Frame and ball guideway of a linear actuator. Datum: far end x = 0, centre y = 0, machine bed z = 0 (mm).

- Bed: M6 holes at y ±25, every 100.
- Slider: 17 loaded balls a side, 4.762 diameter, centred at y ±30.7, z 22; four-point contact at 45°, no play. Its belly, at z 15.2, is 54 wide and rises at 30° to 60.8.
- A scoop 1.3 wide reaches behind each ball row to y ±34.1.
- The slider is 133.2 long, travels 800 with 15 spare at each end, and is loaded from the drive end.
- End pieces: 4 mm pins at y ±12, z 6. M5 screws at y ±33, z 10 (far) and z 7 (drive); M4 at y ±35, z 16 (drive).
- Sensor track: against y ±39, above z 17.
- Loads: 22,800 N down; 3,040 N along x at z 30, through the drive end piece.
- 800 a year.

Each ball carries 22,800 / (34 × sin 45°) = 950 N on a small spot, so the tracks must be hard. 100Cr6 is milled soft from a channel, its tracks are induction hardened, and it is ground after straightening.

The length is 970: 133.2 + 800 leaves 18.4 spare at each end. Ten bolts a row start 35 from the ends. Their counterbores leave 5 mm under the heads, which then end at z 11, well below the slider.

Each track is a gothic arch with R2.5 flanks, which gives two of each ball's four contacts. A groove 1.8 wide at its root, out to y 34.3, lets the scoop pass behind the balls. The wall is 8 thick, and 4.7 at that groove. The floor rises at 30° beside the slider's belly, which puts metal at the wall's foot.

Underneath, two strips 12 wide stand 1 mm proud below the bolt rows, so the rail seats where it is clamped. The tracks flare at the drive end for loading.

The model, in CadQuery:

```python
"""Rail. Frame and guideway in one."""

import math
import cadquery as cq

PITCH = {3: 0.5, 4: 0.7, 5: 0.8, 6: 1.0}
LEAD_IN = 0.5
RAIL_L, RAIL_W, RAIL_H = 970, 80, 30
RAIL_UPPER_W = 78  # above the datum bands
BAND_Z = 11.6  # top of the datum bands
RAIL_FOOT_CHAMFER, RAIL_OUTER_CHAMFER, RAIL_INNER_CHAMFER = 4, 1, 2
RELIEF = 1  # of the underside, beside the two seating strips
STRIP_W = 12
CHANNEL_W, FLOOR_Z, FLOOR_W, HAUNCH = 62, 11, 44.4, 30
HAUNCH_Z = FLOOR_Z + (CHANNEL_W - FLOOR_W) / 2 * math.tan(math.radians(HAUNCH))
BOLT_D, BOLT_BORE_D, BOLT_SEAT_Z = 7, 11, 5  # for M6 socket screws
BOLT_PITCH, BOLT_COUNT, BOLT_ROWS = 100, 10, 50
DATUM_MARK, DATUM_MARK_Y = 0.4, 14  # depth of the V lines that mark the datum faces of rail and slider
PLATE_SCREW, FOOT_SCREW = (33, 10), (33, 7)  # y, z of the M5 screws in the far end and in the drive end
WALL_SCREW = (35, 16)  # y, z of the M4 screws in the drive end
END_TAP = 9
DOWEL = (12, 6)
DOWEL_D = 4
DOWEL_HOLE = 6
DOWEL_FIT = 0.02
CONTACT = math.radians(45)  # of every ball on its tracks
TRACK_Y, TRACK_Z = 30.7, 22
GUIDE_BALL, FLANK_R, GUIDE_PRELOAD = 4.762, 2.5, 0.004  # gothic arches; the balls are oversize and bear at four points without play
TRACK_D = GUIDE_BALL - GUIDE_PRELOAD  # the circle that touches all four flanks
TRACK_OFFSET = (FLANK_R - TRACK_D / 2) * math.sin(CONTACT)
RAIL_TRACK_Y = TRACK_Y - TRACK_OFFSET
ESCAPE_W, ESCAPE_Y = 1.8, 34.3  # the groove between the rail's flanks, in which the scoops run under the balls
FLARE_D = 4.7
RAIL_FLARE = (6.3, 0.8)
SIDES = (1, -1)


def both_sides(half):
    return half + [(-y, z) for y, z in reversed(half)]


def pair(y, z):
    return [(s * y, z) for s in SIDES]


def drill_depth(size, thread):
    return thread + 2.5 * PITCH[size]


def tapped_hole(size, thread):
    """The cboreHole sizes of a blind tapped hole, with the tap drill's run-on."""
    return size - PITCH[size], size, thread, drill_depth(size, thread)


def bored_hole(d, depth, lead_in=LEAD_IN):
    """The cskHole sizes of a flat-bottomed hole, with its lead-in."""
    return d, d + 2 * lead_in, 90, depth


def gothic(y, z, radius, offset):
    """Two arcs whose centres pass each other by twice the offset; the arch points along the sketch's x."""
    half = math.sqrt(radius**2 - offset**2)
    return (
        cq.Workplane("YZ", origin=(0, y, z))
        .moveTo(-half, 0)
        .threePointArc((0, radius - offset), (half, 0))
        .threePointArc((0, offset - radius), (-half, 0))
        .close()
    )


def flare(y, z, mouth, length):
    """The lead-in of a ball track, at the drive end."""
    return cq.Workplane(obj=cq.Solid.makeCone(
        mouth / 2, FLARE_D / 2, length, pnt=cq.Vector(RAIL_L, y, z), dir=cq.Vector(-1, 0, 0)))


BASE_BOLTS = [(RAIL_L / 2 + (k - (BOLT_COUNT - 1) / 2) * BOLT_PITCH, s * BOLT_ROWS / 2) for s in SIDES for k in range(BOLT_COUNT)]

inner, outer, band, upper = (BOLT_ROWS - STRIP_W) / 2, (BOLT_ROWS + STRIP_W) / 2, RAIL_W / 2, RAIL_UPPER_W / 2
rail = (
    cq.Workplane("YZ")
    .polyline(both_sides([
        (inner - RELIEF, RELIEF), (inner, 0), (outer, 0), (outer + RELIEF, RELIEF),
        (band - RAIL_FOOT_CHAMFER, RELIEF), (band, RELIEF + RAIL_FOOT_CHAMFER), (band, BAND_Z), (upper, BAND_Z + band - upper),
        (upper, RAIL_H - RAIL_OUTER_CHAMFER), (upper - RAIL_OUTER_CHAMFER, RAIL_H),
        (CHANNEL_W / 2 + RAIL_INNER_CHAMFER, RAIL_H), (CHANNEL_W / 2, RAIL_H - RAIL_INNER_CHAMFER),
        (CHANNEL_W / 2, HAUNCH_Z), (FLOOR_W / 2, FLOOR_Z)]))
    .close()
    .extrude(RAIL_L)
)
for y, z in pair(RAIL_TRACK_Y, TRACK_Z):
    rail = rail.cut(gothic(y, z, FLANK_R, TRACK_OFFSET).extrude(RAIL_L))
rail = rail.cut(cq.Workplane("YZ").center(0, TRACK_Z).rect(2 * ESCAPE_Y, ESCAPE_W).extrude(RAIL_L))
rail = rail.cut(cq.Workplane("YZ").center(DATUM_MARK_Y, RELIEF).polygon(4, 2 * DATUM_MARK).extrude(RAIL_L))
for y, z in pair(TRACK_Y, TRACK_Z):
    rail = rail.cut(flare(y, z, *RAIL_FLARE))

rail = (
    rail.copyWorkplane(cq.Workplane("XY", origin=(0, 0, HAUNCH_Z)))
    .pushPoints(BASE_BOLTS)
    .cboreHole(BOLT_D, BOLT_BORE_D, HAUNCH_Z - BOLT_SEAT_Z)
)

far_end = cq.Workplane(cq.Plane(origin=(0, 0, 0), xDir=(0, -1, 0), normal=(-1, 0, 0)))
drive_end = cq.Workplane("YZ", origin=(RAIL_L, 0, 0))
for end, screw in ((far_end, PLATE_SCREW), (drive_end, FOOT_SCREW)):
    rail = rail.copyWorkplane(end).pushPoints(pair(*screw)).cboreHole(*tapped_hole(5, END_TAP))
rail = rail.copyWorkplane(drive_end).pushPoints(pair(*WALL_SCREW)).cboreHole(*tapped_hole(4, END_TAP))
for end in (far_end, drive_end):
    rail = rail.copyWorkplane(end).pushPoints(pair(*DOWEL)).cskHole(*bored_hole(DOWEL_D - DOWEL_FIT, DOWEL_HOLE))

result = rail
```
